The sitter rocks this lounger by pushing a cross bar with both feet, side by side. Design the bar.

It lies in a saddle shaped for 25.4 mm round tube, at the end of a 25.4 mm wide arm, and is held at its middle by one M8 bolt with a 22 mm washer. A foam grip, 100 mm long with a 24.2 mm bore, is stretched over each side. End caps will be made to suit.

Feet push with 400 N in all, and sometimes one foot does all of it, at the middle of its grip. The chair is left out in the rain. Quantity: 10,000 a year.

The saddle and the grips both call for 25.4 mm round tube. Two 100 mm grips and 30 mm between them for the arm make it 230 mm long, which leaves 2.3 mm on each side of the arm.

The weak section is the middle, where a Ø9 hole for the bolt goes through both walls. With one foot pushing at 65 mm from the middle, and the holes at the most stressed fibres, a 1.5 mm wall sees 400 × 65 / 362 mm³ = 72 MPa. S355 steel yields at 355, so a heavier wall would only add mass.

The bar is sawn from stock tube, drilled in one pass and powder coated. It needs no welding, so it can be replaced.

The model, in FreeCAD:

```python
"""Footrest."""

import FreeCAD as App
import Part
from FreeCAD import Vector

SMALL, SMALL_WALL = 25.4, 1.5  # the tube's diameter and wall
M8_HOLE = 9
FOOTREST_L = 230

X_AXIS = Vector(1, 0, 0)

outer = Part.makeCylinder(SMALL / 2, FOOTREST_L, Vector(0, 0, 0), X_AXIS)
inner = Part.makeCylinder(SMALL / 2 - SMALL_WALL, FOOTREST_L, Vector(0, 0, 0), X_AXIS)
# a quarter turn keeps the tube's seam clear of the hole
tube = outer.cut(inner).rotated(Vector(0, 0, 0), X_AXIS, 90)

hole = Part.makeCylinder(M8_HOLE / 2, 2 * SMALL, Vector(FOOTREST_L / 2, 0, -SMALL))

result = tube.cut(hole)
Part.show(result)
```
